The battery of a small rover slides into a box from the side. This part shuts the box and keeps the charging plug tidy. Measure from the middle of the box's mouth, with "up" along the mouth's long side.

- The mouth's outline is 41.8 x 23.8 mm with round ends, around a 38.2 x 20.2 opening.
- Bosses of 6.5 mm with 1.7 mm pilots, 7 deep, stand 14 mm to each side.
- The pack ends 2 mm inside. A 3 mm foam pad, 15 across, goes between, 9 mm below the middle.
- Two 2 mm and three 1.2 mm leads come out near the upper end and stay connected while the box is opened.
- The plug to be parked has a nose 8.5 wide, 5.4 thick with its key and 4.5 long.
- A tyre runs 16 mm outside the mouth.
- The 100 g pack pushes with 5 N in a hard landing.

Quantity: one.

A flat plate closes the mouth, with two ears over the bosses for 2.2 mm tapping screws. I make it 2 mm thick. With 5 N in the middle of the 28 mm between the screws, it bends to about 35 / 19.6 = 1.8 MPa. Its plain inner face squeezes the foam by 1 mm, which stops the pack from rattling.

The leads leave through a 9 mm wide notch that is open at the upper edge. A closed hole would mean threading the plugs through it each time.

The charging plug is parked in a pocket on the outside, 9.1 x 6.4 mm and 4.8 deep, which leaves 0.3 mm at each side of the nose and 1 mm across its thickness. It opens upward, so the plug lifts straight out to the charger. The pocket stands 7.9 mm off the plate, clear of the tyre.

Plate and pocket are one piece of sintered PA12, built lying flat, since a single lid can't pay for a mould.

The model, in FreeCAD:

```python
"""Battery lid."""

import FreeCAD as App
import Part
from FreeCAD import Vector

TAP_CLEAR = 2.6
JST_XH = {"pitch": 2.5, "side": 2.45, "high": 6.1}
PLUG_IN, PLUG_WALL = 4.5, 0.7
PACK = (19, 68, 37)
PACK_PLAY, WALL, LID_T, LID_BOSS = 0.6, 1.8, 2, 6.5
LID_SCREWS = [(-14, 0), (14, 0)]
HOLSTER_TOP, HOLSTER_WALL, HOLSTER_PLAY = -9, 1.5, 0.3  # the lid's pocket for the pack's charging plug


def block(x0, x1, y0, y1, z0, z1):
    return Part.makeBox(x1 - x0, y1 - y0, z1 - z0, Vector(x0, y0, z0))


def slot(centres, width):
    """A slot along x on the lid's underside, by the distance between its end centres."""
    x, r, z = centres / 2, width / 2, -LID_T
    a, b, c, d = Vector(-x, -r, z), Vector(x, -r, z), Vector(x, r, z), Vector(-x, r, z)
    return Part.Face(Part.Wire([
        Part.LineSegment(a, b).toShape(),
        Part.Arc(b, Vector(x + r, 0, z), c).toShape(),
        Part.LineSegment(c, d).toShape(),
        Part.Arc(d, Vector(-x - r, 0, z), a).toShape(),
    ]))


def pack_outline(more):
    """The two cells from their end, that much larger all round."""
    return slot(PACK[2] - PACK[0], PACK[0] + 2 * more).rotated(Vector(0, 0, 0), Vector(0, 0, 1), 90)


def half_width(family, ways):
    return (ways - 1) * family["pitch"] / 2 + family["side"]


half, deep = half_width(JST_XH, 3) - PLUG_WALL + HOLSTER_PLAY, JST_XH["high"] + HOLSTER_PLAY

up = Vector(0, 0, LID_T)
lid = pack_outline(PACK_PLAY + WALL).extrude(up)
lid = lid.fuse(slot(LID_SCREWS[1][0] - LID_SCREWS[0][0], LID_BOSS).extrude(up)).removeSplitter()
for x, y in LID_SCREWS:
    lid = lid.cut(Part.makeCylinder(TAP_CLEAR / 2, LID_T, Vector(x, y, -LID_T)))

# the leads come out here
notch = block(-4.5, 4.5, PACK[2] / 2 - 10, PACK[2] / 2 + 10, -LID_T, 0)
notch = notch.makeFillet(2, [e for e in notch.Edges if e.BoundBox.ZLength > LID_T / 2])
lid = lid.cut(notch)

holster = block(-half - HOLSTER_WALL, half + HOLSTER_WALL, HOLSTER_TOP - PLUG_IN - HOLSTER_PLAY - HOLSTER_WALL, HOLSTER_TOP, -LID_T - deep - HOLSTER_WALL, -LID_T)
holster = holster.cut(block(-half, half, HOLSTER_TOP - PLUG_IN - HOLSTER_PLAY, HOLSTER_TOP, -LID_T - deep, -LID_T))  # takes the nose of a JST XH plug

result = lid.fuse(holster).removeSplitter()
Part.show(result)
```
